This housing carries the right drive wheel of a robot vacuum cleaner and is also its swing arm. Datum: motor axis and motor face; x toward the wheel, y down, z outward.

- Motor: 27.7 mm in diameter, behind the face; 10 mm boss, two M2.5 threads at y ±8.
- Gears, between z 2 and 12: 2 mm pins at x 11, 25.1 and 42.6; axle at x 60.6 in a bush 6 x 9 x 4. The largest gear, at 42.6, is 27.6 mm across. The second gear's moulding stub faces the case.
- A cover closes it at z 12.
- Tyre: 65 mm in diameter, z −1.5 to −17.5; within 26 mm of the axle the wheel is dished to z −6.5, its hub to −3.3.
- It swings 24 degrees about z in a 32.7 mm saddle, in a wall from z −19 to −21 that the tyre must not touch.
- Spring: 17.3 N at y −21, z 7.
- At full drop it trips a switch near y −21, z −4.
- Tooth force up to 31 N.
- 50,000 a year.

Since the arm swings about the motor's axis, the motor's housing can be the pivot. A sleeve 22 mm long and 32.6 mm across surrounds the motor and turns in the saddle. Three ribs on it end at z −18.7, 0.3 mm from the wall, and keep the tyre from rubbing on it.

I mould it in ABS, with a 2 mm floor and 1.7 mm side walls. The outline widens from a radius of 13 mm at the motor to 17 mm at the axle, which just clears the largest gear. The two outer pins are pressed up to 5 mm deep into bosses behind the floor; the first stands on the motor's face. The bush sits against a 1 mm shoulder. A shallow relief round the middle pin lets the second gear's stub run free.

A horn rises to y −21. Its screw boss is also the post for the spring's hook, so the cover supports the far end. A finger on its back trips the switch. Round the floors of the case and the sleeve, and at the feet of the horn's post and of the bosses behind the floor, inside corners have a radius of 0.8 mm. The feet of the finger and the ribs, the outside of the sleeve where it meets the floor, and the outside of the case's wall where it stands on the horn are sharp. The sleeve and the horn carry load there, and ABS cracks from a sharp corner, so these two need the same radius before the mould is made.

The part in OpenSCAD (millimetres):

```openscad
/* Right gear case. It is drawn as the left one, with y up, and mirrored at the end, so that y points down. */

$fn = 128;
eps = 0.01;

DRAFT = 0.6;
SLEEVE_DRAFT = 0.55;
LEAN = tan(DRAFT);
SIDES = [-1, 1];

PILOT_S = 1.75;
BOSS_S = 4.8;
THIN = 2;
RIB = 1.6;
CORNER_S = RIB / 2;
CORNER_STEPS = 12;
STUB_DEPTH = 0.5;  // of the reliefs in which the stubs of gates lie
STAGES = [[0.5, 12, 32], [0.6, 12, 35], [0.7, 12, 38], [0.8, 13, 32]];  // module, pinion, wheel
function shaft(k) = k == 0 ? 0 : shaft(k - 1) + STAGES[k - 1][0] * (STAGES[k - 1][1] + STAGES[k - 1][2]) / 2;
SHAFTS = [for (k = [0:4]) shaft(k)];
ARM = SHAFTS[4];
CASE_Y = 124.5;
CASE_ROOM = 10;
CASE_R = 16.4;
NOSE_R = 13;
SLEEVE_R = 16.3;
SLEEVE_L = 22;
CASE_H = THIN + CASE_ROOM;
CASE_WALL = 1.7;
PIN_D = 2;
STUB_D = 5.6;  // the relief that faces each pinion's end, in which its gate's stub runs free
LONG_PIN_FOOT = -3;
SHORT_PIN_FOOT = 0;  // the short one stands on the motor's face
HORN = 21;
HORN_R = 4;
CASE_SCREWS = [[0, HORN], [14, -15.2], [ARM + 17.4, 0]];
AXLE_D = 5.96;
// sintered bush, ISO 2795, and the shoulder behind it
BUSH_D = 9;
BUSH_L = 4;
BUSH_LIP = 1;
MOTOR_D = 27.7;
MOTOR_BOSS = 10;
MOTOR_HOLES = 8;
HOOD_IN = 103.5;
ARM_PLAY = 0.3;
THRUST_RIBS = [-20, 45, 125];


// A round post from z0, where it is d across, to z1, toward which its side leans in by the draft
module pad(at, d, z0, z1, draft = DRAFT) {
    h = abs(z1 - z0);
    end = d / 2 - h * tan(draft);
    translate([at[0], at[1], min(z0, z1)])
        cylinder(h = h, r1 = z1 > z0 ? d / 2 : end, r2 = z1 > z0 ? end : d / 2);
}

// A post of radius r at its foot, with a fillet where it stands on a face; its root reaches 1 into the plate
module rooted_post(r, h) {
    c = r - CORNER_S * LEAN + CORNER_S / cos(DRAFT);
    rotate_extrude()
        polygon(concat(
            [[0, -1], [c, -1]],
            [for (i = [0:CORNER_STEPS])
                let (a = 270 - i * (90 - DRAFT) / CORNER_STEPS)
                [c + CORNER_S * cos(a), CORNER_S + CORNER_S * sin(a)]],
            [[r - h * LEAN, h], [0, h]]
        ));
}

// A round cutter of radius r at its floor, with a rounded corner there, that widens upward
module hollow(r, h, draft = DRAFT) {
    c = r + CORNER_S * tan(draft) - CORNER_S / cos(draft);
    rotate_extrude()
        polygon(concat(
            [[0, 0]],
            [for (i = [0:CORNER_STEPS])
                let (a = -90 + i * (90 - draft) / CORNER_STEPS)
                [c + CORNER_S * cos(a), CORNER_S + CORNER_S * sin(a)]],
            [[r + h * tan(draft), h], [0, h]]
        ));
}

module drill(at, d, z0, z1) {
    translate([at[0], at[1], z0 - eps])
        cylinder(h = z1 - z0 + 2 * eps, d = d);
}

// A hole from z0 down to z1, with a lead-in at z0
module bore(at, d, z0, z1, lead_in = 0.3) {
    translate(at)
        rotate_extrude()
            polygon([
                [0, z0 + eps], [d / 2 + lead_in, z0 + eps], [d / 2 + lead_in, z0],
                [d / 2, z0 - lead_in], [d / 2, z1], [0, z1]
            ]);
}

// A screw's pilot hole and its lead-in, from z1 down
module pilot_hole(at, z1, pilot, depth) {
    r = pilot / 2;
    taper = depth / 2 * LEAN;
    translate(at)
        rotate_extrude()
            polygon([
                [0, z1 + eps], [r + 0.35, z1 + eps], [r + 0.35, z1],
                [r + taper, z1 - 0.35], [r - taper, z1 - depth], [0, z1 - depth]
            ]);
}

module horn_plate() {
    hull() {
        pad([0, NOSE_R - 4], 2 * (HORN_R + 1), 0, THIN);
        pad([0, HORN], 2 * HORN_R, 0, THIN);
    }
}

module case_shell() {
    difference() {
        hull() {
            pad([0, 0], 2 * NOSE_R, 0, CASE_H);
            pad([ARM, 0], 2 * (CASE_R + 0.6), 0, CASE_H);
        }
        translate([0, 0, THIN])
            hull() {
                hollow(NOSE_R - CASE_WALL - CASE_ROOM * LEAN, CASE_ROOM + eps);
                translate([ARM, 0, 0])
                    hollow(CASE_R + 0.6 - CASE_WALL - CASE_ROOM * LEAN, CASE_ROOM + eps);
            }
    }
}

module thrust_rib(length) {
    x0 = SLEEVE_R - 1.3;
    x1 = SLEEVE_R + 2.1;
    lean = 2 * length * tan(SLEEVE_DRAFT);
    translate([(x0 + x1) / 2, 0, 0])
        mirror([0, 0, 1])
            linear_extrude(height = length, scale = [1 - lean / (x1 - x0), 1 - lean / 2])
                square([x1 - x0, 2], center = true);
}

module case_bosses() {
    // The one on the horn stands free
    translate([0, HORN, THIN])
        rooted_post(BOSS_S / 2 + CASE_ROOM * LEAN, CASE_ROOM);
    for (k = [1, 2])
        pad(CASE_SCREWS[k], BOSS_S, CASE_H, THIN - 0.5, -DRAFT);
}

module left_gear_case() {
    bush_end = THIN - BUSH_L - BUSH_LIP;
    difference() {
        union() {
            horn_plate();
            pad([0, 0], 2 * SLEEVE_R, 0, THIN);
            case_shell();
            for (at = CASE_SCREWS)
                pad(at, BOSS_S + 0.4, 0, THIN);
            pad([0, 0], 2 * SLEEVE_R, 0, -SLEEVE_L, SLEEVE_DRAFT);
            // The ends of three ribs bear on the well's inner wall, and keep the tyre off it
            for (a = THRUST_RIBS)
                rotate([0, 0, a])
                    thrust_rib(CASE_Y - HOOD_IN - THIN - ARM_PLAY);
            pad([0, HORN], BOSS_S - 0.4, 0, -7);  // the finger that trips the lift switch
            case_bosses();
            // The bush's seat
            translate([ARM, 0, 0])
                mirror([0, 0, 1])
                    rooted_post((BUSH_D + 4) / 2 - THIN * LEAN, -bush_end);
            // The seats of the long pins
            for (k = [2, 3])
                translate([SHAFTS[k], 0, 0])
                    mirror([0, 0, 1])
                        rooted_post((PIN_D + 2.6) / 2, 1.2 - LONG_PIN_FOOT);
        }

        // The motor's room in the sleeve
        mirror([0, 0, 1])
            hollow((MOTOR_D + 0.3) / 2, SLEEVE_L + eps, SLEEVE_DRAFT);

        for (at = CASE_SCREWS)
            pilot_hole(at, CASE_H, PILOT_S, 9);

        // The bush is pressed in from the plate's inner face against a shoulder, and a collar on the axle keeps it there
        bore([ARM, 0], BUSH_D - 0.08, THIN, THIN - BUSH_L, max(0.3, BUSH_L - 2.9));
        drill([ARM, 0], AXLE_D + 0.8, bush_end, THIN);

        // The motor's seat
        drill([0, 0], MOTOR_BOSS + 0.2, 0, THIN);
        for (side = SIDES)
            drill([0, side * MOTOR_HOLES], 2.7, 0, THIN);

        // The knurled ends of the gears' pins are pressed into the case, to the floor of their holes
        bore([SHAFTS[1], 0], PIN_D - 0.08, THIN, SHORT_PIN_FOOT - eps);
        translate([SHAFTS[2], 0, THIN - STUB_DEPTH])
            cylinder(h = STUB_DEPTH + eps, d = STUB_D);
        bore([SHAFTS[2], 0], PIN_D - 0.08, THIN - STUB_DEPTH, LONG_PIN_FOOT);
        bore([SHAFTS[3], 0], PIN_D - 0.08, THIN, LONG_PIN_FOOT);
    }
}

mirror([0, 1, 0])
    left_gear_case();
```
